Small toothed-belt pulleys in a robot's wrist drives must stay on their keyed shafts, and the belt must not wander off their open ends.

- The shaft is 14 mm, with an M5 thread in its end, which lies 0.5 mm inside the pulley's end face.
- The pulleys have 24 or 26 teeth. On the larger one, the belt's back runs at 43.6 mm diameter.
- The pulley's other end already has a flange.
- A cover's inner face is 7.5 mm beyond the pulley's end, and the screw's head, 2.75 mm high, must fit as well.
- One piece should serve every pulley.
- Needed: 900 a year, three in each robot.

One washer does both jobs: it clamps the pulley and forms the belt's second flange. It is a plain disc, laser-cut from 2 mm mild steel, which needs no tool of its own.

The diameter comes from the larger pulley. At 46 mm the disc stands 1.2 mm above the belt's back all round, and more on the 24-tooth pulley, so one size serves all.

The central hole is 5.5 mm for the M5 screw. Because the shaft ends 0.5 mm short, the disc bears on the pulley and not on the shaft, and the screw pulls the pulley home. Disc and screw head together take 4.75 mm of the 7.5 mm under the cover.

The model, in FreeCAD:

```python
"""Pulley retainer."""

import FreeCAD as App
import Part
from FreeCAD import Vector

CLEARANCE = {3: 3.4, 4: 4.5, 5: 5.5, 6: 6.6, 8: 9, 10: 11, 12: 13.5}

RETAINER = (46, 2)

piece = Part.makeCylinder(RETAINER[0] / 2, RETAINER[1])
hole = Part.makeCylinder(CLEARANCE[5] / 2, RETAINER[1])

result = piece.cut(hole)
Part.show(result)
```
